This plate carries the seal of a vacuum gate, a 158.34 × 3.53 mm O-ring, and is pressed straight onto a flat seat of 150 mm bore and 172 mm outside by 24 balls of 10 mm, caged on a 130 mm circle in a carrier. From the seat, the carrier's face lies at 9.6 mm and the balls' far poles at 15.6 mm; the plate lands on a stop 85.5 mm above the port axis, the carrier climbs another 10.5 mm, and this must move the plate 1.9 mm to within 0.3 mm of the seat and lock it there, while the withdrawn plate keeps 1 mm off the carrier. Three 8 mm spring posts with vented M3 screws stand on its back, at the axis and 22 mm above and below; gas, seal and the posts' springs load it with 2.06 + 1.5 (estimated) + 0.17 kN, at 1e-8 mbar with 150 °C bakes and no trapped gas; 300 plates are needed a year.

Space sets the thickness: 9.6 − 0.3 − 1.9 − 1 leaves 6.4 mm, and the plate has 6.3.

- **Material.** Gas, seal and springs put about 3,730 / 24 = 155 N on each ball's tiny contact. 17-4PH aged to H900 is hard enough for that. The disc is turned, then all tracks are ball-milled in one set-up so that they share the load.
- **Tracks.** A 6 mm groove radius fits closely round the ball's 5 mm radius. Each track rises from 2.9 to 1 mm deep along a curve that flattens as the seal load grows. It ends on a flat land, where gate load can't roll the ball back.
- **Seal groove.** The dovetail is 2.5 mm deep and keeps the ring in. With the 0.3 mm gap the squeeze is (3.53 − 2.8) / 3.53 = 21%. A slot to the rim and a small notch vent its corners.
- **Post threads.** They are blind, with 1.6 mm left beneath, so they can't leak through the gate.

The part in CadQuery (millimetres):

```python
"""Seal plate.

Its back, with the ball tracks, is at z = 0 and its seal face at z = -6.3; x = y = 0 is the plate's axis and y points up.
The levels named _Y count from the carrier's face, with the seat at -9.6.
"""

from math import cos, radians, sin, tan
import cadquery as cq

SEAT_Y = -9.6
SUPPORT_Y = 19.5
PLATE_D = 172
PLATE_FLAT = 85.5
GATE_T = 6.3
COUNTER_T = 4.5
STAND_OFF = 0.3  # only the seal touches the seat, also when the vacuum draws the flanges together
GATE_Y, COUNTER_Y = SEAT_Y + STAND_OFF + GATE_T, SUPPORT_Y - COUNTER_T
PACK_Y = (GATE_Y + COUNTER_Y) / 2
GATE_RING = 158.34, 3.53  # bore and cord, AS568-259
DOVETAIL_FOOT, DOVETAIL_DEPTH, DOVETAIL_LIP = 6.3, 2.5, 0.25  # gland 2.8 deep with the stand-off
DOVETAIL_ANGLE = 55  # the standard's flanks have 66; its throat and its lip radius are kept
DOVETAIL_W = DOVETAIL_FOOT - 2 * DOVETAIL_DEPTH / tan(radians(DOVETAIL_ANGLE))
SEAL_R, NOTCH_D, NOTCH_DEPTH = sum(GATE_RING) / 2, 2.5, DOVETAIL_DEPTH - 0.2
BALL_D = 10
BALL_CIRCLE = 130
BALL_PAIRS = 24
RUN_OUT, LAND, RAMP, LIFT, RAMP_R = 1.5, 1, 9.5, 1.9, 6
LAND_DEPTH, OVERRUN = BALL_D - (COUNTER_Y - PACK_Y), LAND + RAMP
POSTS = [(0, -22), (0, 0), (0, 22)]
POST_TAP = (3, 3.9, 4.7)
CORE = {2: 1.6, 3: 2.5, 4: 3.3, 5: 4.2, 6: 5, 8: 6.8, 16: 14.5}  # tap drills


def polar(r, angle):
    return r * cos(radians(angle)), r * sin(radians(angle))


def ring_of(d, count):
    """Evenly spaced places that straddle the centre lines."""
    return [polar(d / 2, 360 * (i + 0.5) / count) for i in range(count)]


BALLS = ring_of(BALL_CIRCLE, BALL_PAIRS)


def tapped(body, places, size, thread, drilled):
    """Feature: blind tapped holes down from the given places."""
    top = cq.Workplane("XY").pushPoints(places)
    drill = top.circle(CORE[size] / 2).extrude(-drilled)
    tap = cq.Workplane("XY").pushPoints(places).circle(size / 2).extrude(-thread)
    return body.cut(drill).cut(tap)


def ramp_groove():
    """One ball track in a face at z = 0: a flat land, then an arc that falls to the deep end."""
    level = RAMP_R - LAND_DEPTH
    way = (
        cq.Workplane("YZ")
        .moveTo(RUN_OUT, level)
        .lineTo(-LAND, level)
        .tangentArcPoint((-OVERRUN, level - LIFT), relative=False)
        .wire()
        .val()
    )
    groove = (
        cq.Workplane("XZ", origin=(0, RUN_OUT, level))
        .circle(RAMP_R)
        .sweep(way, transition="transformed")
    )
    for t in (0, 1):
        end = cq.Solid.makeSphere(RAMP_R, way.positionAt(t), way.tangentAt(t) * (2 * t - 1), 0, 90, 360)
        groove = groove.union(cq.Workplane(obj=end))
    return groove


def ramp_plate(thickness):
    """A disc with the ball tracks, and the flat that lands on the end stop."""
    beyond = cq.Workplane("XY").box(PLATE_D, PLATE_D, 3 * thickness).translate((0, PLATE_FLAT + PLATE_D / 2, 0))
    plate = cq.Workplane("XY").circle(PLATE_D / 2).extrude(-thickness).cut(beyond)
    groove = ramp_groove()
    for x, y in BALLS:
        plate = plate.cut(groove.translate((x, y, 0)))
    return plate


def dovetail():
    """Section of the gate seal's groove, in the plate's outer face."""
    throat, foot = DOVETAIL_W / 2, DOVETAIL_FOOT / 2
    return (
        cq.Sketch()
        .polygon([
            (throat, 0),
            (foot, DOVETAIL_DEPTH),
            (-foot, DOVETAIL_DEPTH),
            (-throat, 0),
            (-foot, 0),
            (-foot, -1),
            (foot, -1),
            (foot, 0),
            (throat, 0),
        ])
        .vertices(cq.selectors.BoxSelector((-DOVETAIL_W, -0.5, -0.5), (DOVETAIL_W, 0.5, 0.5)))
        .fillet(DOVETAIL_LIP)
        .reset()
    )


seal_groove = (
    cq.Workplane("XZ", origin=(SEAL_R, 0, -GATE_T))
    .placeSketch(dovetail())
    .revolve(360, (-SEAL_R, 0, 0), (-SEAL_R, 1, 0))
)
# the cutter comes in from the rim, which vents the groove's outer corner
cutter_entry = (
    cq.Workplane("XZ", origin=(0, -SEAL_R, -GATE_T))
    .placeSketch(dovetail())
    .extrude(PLATE_D / 2 - SEAL_R)
)
# vents the inner corner
notch = (
    cq.Workplane("XY", origin=(0, SEAL_R - NOTCH_D, -GATE_T))
    .circle(NOTCH_D / 2)
    .extrude(NOTCH_DEPTH)
)

p = ramp_plate(GATE_T).cut(seal_groove).cut(cutter_entry).cut(notch)

result = tapped(p, POSTS, *POST_TAP)
```
